This is the friction piece of a servo motor's holding brake. It sits on the rim of a thin steel disc that turns with the shaft. Springs clamp it between two flat steel plates with 168 N, and it must hold at least 1.27 N m, dry, at up to about 120 °C.

Measure from the disc's axis and mid-plane. The disc is 36 mm in diameter and 1.2 mm thick, with six round notches of 2 mm centred on its rim, their corners at the rim rounded to 0.6 mm. With the brake released the plates stand 3.9 mm apart, of which 0.2 mm must be left as total clearance; the coil cannot lift much more. One plate has a 32 mm bore. Three fixed posts stand round the disc, their inner sides 20 mm from the axis.

Quantity: 20,000 a year.

Torque grows with radius, so the ring goes as far out as the posts allow: 38.5 mm outside, which clears them by 0.75 mm. The 32.5 mm bore keeps the whole face on the bored plate. With a friction of 0.32, two faces at 17.75 mm mean radius hold 2 x 0.32 x 168 x 0.01775 = 1.9 N m. The pressure is only 168 / 335 = 0.5 MPa.

The clearance matters most. Two glued rings would add two glue lines to it, so the lining is one piece: a phenolic friction compound, hot-pressed round the disc's rim. It is then faced on both sides to 3.7 mm, and this single size stands between the plates. Phenolic also keeps its strength at 120 °C.

The compound wraps 1.75 mm over the rim, with 1.25 mm on each side of the disc. It fills the six notches, which carry the torque even if the bond lets go.

The part in CadQuery (millimetres):

```python
"""Brake lining. Pressed round the rim of the disc and faced on it, so that one size stands in the brake's gap."""

import math

import cadquery as cq

DISC_D, DISC_T, DISC_NOTCHES, DISC_NOTCH_D = 36, 1.2, 6, 2
LINING_D, LINING_BORE, LINED_T = 38.5, 32.5, 3.7


def make_ring(bore, outside, height):
    """A plain ring that stands on z = 0."""
    return cq.Workplane("XY").circle(outside / 2).circle(bore / 2).extrude(height)


def make_disc():
    """Notches in the rim key the lining."""
    base = cq.Workplane("XY", origin=(0, 0, -DISC_T / 2))
    notches = (
        base.polarArray(DISC_D / 2, 180 / DISC_NOTCHES, 360, DISC_NOTCHES)
        .circle(DISC_NOTCH_D / 2)
        .extrude(DISC_T)
    )
    return (
        base.circle(DISC_D / 2)
        .extrude(DISC_T)
        .cut(notches)
        .edges("|Z")
        .filter(
            lambda e: abs(math.hypot(e.Center().x, e.Center().y) - DISC_D / 2) < 0.01
            and abs(e.Center().y) > 1
        )
        .fillet(DISC_T / 2)
    )


thickness = LINED_T

lining = (
    make_ring(LINING_BORE, LINING_D, thickness)
    .translate((0, 0, -thickness / 2))
    .cut(make_disc())
)

result = lining
```
